This is the hand control that strokes a tool grinder's table 270 mm along the wheel, through a pinion of 25.5 mm pitch radius on the same shaft. Stroking takes 40 N at the pinion, and the hand may not need more than 50 N. The shaft is 11.96 mm thick, with a flat 5 mm from its axis centred 6 mm from its end; a collar turns with it 36.8 mm from that end, and the rim of a 125 mm handwheel passes 43 mm from its axis, in a dusty shop that takes 300 machines a year.

The hand's force sets the diameter. At 48 mm it is 40 x 25.5 / 24 = 42.5 N; at 40 mm it would be 51 N, over the limit. A larger knob would take finger room from the handwheel, whose rim is now 19 mm away.

The grip is two knurled bands, 13.5 and 17 mm long, with a groove between them. The knob ends 0.8 mm short of the collar. Its front is dished 3 mm deep, and the shaft's end lies flush with the floor of the dish.

An M6 set screw bears on the shaft's flat. Its hole is opened to 8 mm for the first 6 mm, and an 8 mm screw ends 11 mm below the grip, where no finger meets it.

It is turned from free-cutting steel, which suits the knurling and tapping, and zinc-plated against sweat.

The model, in FreeCAD:

```python
"""Traverse knob. Two knurled bands; its dished front is z = 0."""

import FreeCAD as App
import Part
from FreeCAD import Vector

X = Vector(1, 0, 0)
Z = Vector(0, 0, 1)
ORIGIN = Vector(0, 0, 0)
TRAVERSE_D = 12
KNOB_D, KNOB_X, KNOB_SCREW_X = 48, (-231, -192), -222


def length(span):
    return span[1] - span[0]


def drill(shape, d, at, way, depth):
    return shape.cut(Part.makeCylinder(d / 2, depth, at, way))


def turned(points):
    """A profile of (radius, height), revolved about Z."""
    corners = [Vector(radius, 0, height) for radius, height in points]
    profile = Part.Face(Part.makePolygon(corners + corners[:1]))
    return profile.revolve(ORIGIN, Z, 360)


r, long = KNOB_D / 2, length(KNOB_X)
knob = turned([(TRAVERSE_D / 2, 3), (r - 8, 3), (r - 6, 0), (r - 1.5, 0), (r, 1.5), (r, 15), (r - 2, 16.5), (r - 2, 18.5), (r, 20), (r, long - 2), (r - 2, long), (TRAVERSE_D / 2, long)])
knob = drill(knob, 6, Vector(0, 0, KNOB_SCREW_X - KNOB_X[0]), X, r)
knob = drill(knob, 8, Vector(r, 0, KNOB_SCREW_X - KNOB_X[0]), -X, 6)

result = knob.removeSplitter()
Part.show(result)
```
